Stubble and clods pass under a weeding robot between its wheels. A cover is needed below its two gearmotors, so that nothing catches there as it drives forward. Lengths run from midway between the axles, forward positive; widths from the centre plane; heights from the ground.

- It mates with two chain cases. Their undersides are flat at height 105, from -184 to 184 long and 96 to 152 out on each side; beyond that they curve upward.
- Each case has M8 threads at ±70 and ±120, 127 out.
- The gearmotors' lowest points are at height 106.
- The tyres' inner faces are 166 out.
- A rubber flap hangs ahead, at 299.
- At least 80 mm must stay free below everything, screw heads included.
- A clod may press up with 100 N anywhere.
- Yearly need: 50.

The cover has to be thin, smooth below and easy to take off. It is one 2 mm sheet of 5052, laser-cut with a single bend, and left bare since stubble would scour paint away.

It lies flat on the cases, with its underside at 103 mm. Eight 9 mm holes take M8 button heads, which leave 98 mm of clearance. The gearmotors stay 1 mm above it.

The screw rows are 254 mm apart. A load of 100 N midway gives 6.4 N·m; over a strip 200 mm wide that is 48 MPa. At the rear edge, 106 mm beyond the cases' flats, it gives 10.6 N·m and 80 MPa. Both are well below yield.

From 235 mm forward the sheet turns up at about 50° to a height of 160 mm, so stubble slides under it instead of meeting an edge. It stops at 283 mm, behind the flap. It is 296 mm wide, which clears the tyres by 18 mm a side, and tapers behind the rear axle, where the cases curve away.

CAD program (build123d, mm):

```python
"""Belly plate."""

from math import radians, tan
from build123d import *

SIDES = (1, -1)  # left, right
CLEAR = {3: 3.4, 4: 4.5, 5: 5.5, 6: 6.6, 8: 9, 10: 11}  # clearance holes
SHEET, BEND = 2, 2  # the usual sheet and its inside radius
AXLE_X = 184
AXLE_Z = 165
TUB_Y = 152
BELLY_X, BELLY_KICK = (-290, 235), (283, 160)
CASE_R = 60
CASE_SCREW_X = (-120, -70, 70, 120)
CASE_SCREW_Z = -25
Z = Vector(0, 0, 1)


def outline(points, plane=Plane.XY):
    """A sketch through points (u, v); a third number rounds that corner, a negative one chamfers it."""
    with BuildSketch(plane) as sketch:
        turn = sum(a[0] * b[1] - b[0] * a[1] for a, b in zip(points, [*points[1:], points[0]]))
        Polygon(*[p[:2] for p in (points if turn > 0 else points[::-1])], align=None)
        for u, v, size in (p for p in points if len(p) == 3):
            corner = sketch.vertices().sort_by_distance((u, v, 0))[0]
            if size > 0:
                fillet(corner, size)
            else:
                chamfer(corner, -size)
    return sketch.sketch


def holes(places, diameter, plane=Plane.XY, depth=8):
    with Locations(plane), Locations(*places):
        Hole(diameter / 2, depth)


def normal_of(facet):
    points = [Vector(p[:3]) for p in facet]
    return sum((a.cross(b) for a, b in zip(points, points[1:] + points[:1])), Vector()).normalized()


def shared_edge(one, other):
    """The number of the edge of one facet that the other has too, and the other facet wound to suit."""
    for wound in (other, other[::-1]):
        for i in range(len(one)):
            for k in range(len(wound)):
                if Vector(one[i - 1][:3]) == Vector(wound[k][:3]) and Vector(one[i][:3]) == Vector(wound[k - 1][:3]):
                    return i, wound
    return None, other


def fold(facets, inward, t=SHEET, r=BEND, welded_to=(), gap=0, relief=0):
    """Bends one sheet through flat facets, each a list of corners (x, y, z and perhaps a radius) on its outer face.
    The metal lies inward of the first facet; each later one is bent from the first that it shares an edge with.
    Other shared edges are weld seams, cut back until their inner corners meet. A relief shortens each bend at both ends."""
    facets, bends = list(facets), []
    if normal_of(facets[0]).dot(Vector(inward)) > 0:
        facets[0] = facets[0][::-1]
    for k in range(1, len(facets)):
        parent = next(i for i in range(k) if shared_edge(facets[i], facets[k])[0] is not None)
        facets[k] = shared_edge(facets[parent], facets[k])[1]
        bends.append((parent, k))
    flats, folds = [], {}
    for i, facet in enumerate(facets):
        n, points, back = normal_of(facet), [Vector(p[:3]) for p in facet], [0] * len(facet)
        ways = [(b - a).normalized() for a, b in zip(points[-1:] + points, points)]
        for k, other in enumerate([*facets, *welded_to]):
            edge, other = shared_edge(facet, other)
            if k != i and edge is not None:
                angle, convex = n.get_angle(normal_of(other)), normal_of(other).dot(ways[edge].cross(n)) > 0
                bent = (i, k) in bends or (k, i) in bends
                back[edge] = (r + t * convex if bent else t) * tan(radians(angle / 2)) + (0 if bent else gap / 2)
                folds[i, k] = edge, ways[edge], angle, convex
        flat = []
        for j, point in enumerate(points):
            k = (j + 1) % len(points)
            flat.append(point + (ways[k] * back[j] - ways[j] * back[k]) / n.dot(ways[j].cross(ways[k])))
        flats.append(flat)
    for i, facet in enumerate(facets):
        n = normal_of(facet)
        for k in [parent for parent, child in bends if child == i]:
            (edge, way, angle, convex), base = folds[k, i], normal_of(facets[k])
            start, own = flats[k][edge - 1], folds[i, k][0]
            reach = sorted((p - start).dot(way) for p in (start, flats[k][edge], flats[i][own - 1], flats[i][own]))[1:3]
            a, b = start + way * (reach[0] + relief), start + way * (reach[1] - relief)
            hinge = Axis(a - base * (r + t), way) if convex else Axis(a + base * r, -way)
            revolve(Face(Wire.make_polygon([a, b, b - base * t, a - base * t])), hinge, angle)
        plane = Plane(flats[i][0], x_dir=flats[i][1] - flats[i][0], z_dir=n)
        extrude(outline([(*tuple(plane.to_local_coords(p))[:2], *corner[3:]) for p, corner in zip(flats[i], facet)], plane), amount=-t)


def other_side(facet):
    return [(p[0], -p[1], *p[2:]) for p in facet]


def across(half):
    """A facet that is symmetric about the centre plane, from its left half."""
    return [*half, *other_side(half)[::-1]]


CASE_HOLES = [(x, s * (TUB_Y + CASE_SCREW_Z)) for s in SIDES for x in CASE_SCREW_X]
BELLY_Z = AXLE_Z - CASE_R - SHEET

floor = across([(BELLY_X[0], TUB_Y - 50, BELLY_Z, 10), (-AXLE_X, TUB_Y - 4, BELLY_Z, 10), (BELLY_X[1], TUB_Y - 4, BELLY_Z)])
kick = across([(BELLY_X[1], TUB_Y - 4, BELLY_Z), (BELLY_KICK[0], TUB_Y - 4, BELLY_KICK[1], 8)])
with BuildPart() as belly:
    fold([floor, kick], Z)
    holes(CASE_HOLES, CLEAR[8], Plane.XY.offset(BELLY_Z))

result = belly.part
```
